Lab staff take two kinds of plate off a culture station before every run, and need a nut for this that they can work with gloved fingers and no tool. One design should serve both.

The studs are stainless, M5, with a pointed end. Above the plate's top face they stand 9 mm on one kind and 11 mm on the other; the last 2.5 mm are point. On the first kind two nuts together squeeze 24 small O-rings, an estimated 200 N for each nut. There a moving plate passes 9.5 mm from the stud's axis, and a gripper comes down to 29 mm above the seat.

The nuts may go through the autoclave at 121 °C with the plates. Eight per machine, 800 yearly.

Fingers must make the clamping force. For 200 N an M5 thread takes roughly 0.2 x 5 x 200 = 200 N mm, which across 12 mm flats is a pair of 17 N forces. That is firm but possible in gloves.

The knob is 14 mm across, which leaves 2.5 mm to the moving plate, and 16 mm high. Its lower third stays round, as a full ring to press on the plate. Above it four flats, 12 mm across, give the fingers a hold. They are easier to wipe clean than knurling.

The M5 thread is 12 mm deep and blind, so the 11 mm stud never bottoms before the knob clamps, and the top stays closed to liquid. A 1.5 mm chamfer softens the upper edge.

303 stainless withstands autoclaving and turns well from bar; the flats are milled afterwards. Stainless threads can seize on one another, so they should be kept clean and lightly greased.

The part in CadQuery (millimetres):

```python
"""Knob."""

import cadquery as cq

PITCH = 0.8  # the knob uses M5
KNOB_D, KNOB_FLATS, KNOB_H, KNOB_THREAD = 14, 12, 16, 12


def bore(d, depth):
    return cq.Workplane("XY").circle(d / 2).extrude(depth)


def thread(d, depth):
    """A blind tapped hole; its core is drilled two pitches further."""
    return bore(d, depth).union(bore(round(d - PITCH, 1), depth + 2 * PITCH))


KNOB_PROFILE = [(KNOB_D / 2 - 0.5, 0), (KNOB_D / 2, 0.5), (KNOB_D / 2, KNOB_H - 1.5), (KNOB_D / 2 - 1.5, KNOB_H)]

# four flats for the fingers
flats = (
    cq.Workplane("XY", origin=(0, 0, KNOB_H / 3))
    .circle(KNOB_D)
    .rect(KNOB_FLATS, KNOB_FLATS)
    .extrude(KNOB_H)
)

result = (
    cq.Workplane("XZ")
    .polyline([(0, 0), *KNOB_PROFILE, (0, KNOB_H)])
    .close()
    .revolve(360, (0, 0, 0), (0, 1, 0))
    .cut(flats)
    .cut(thread(5, KNOB_THREAD))
)
```
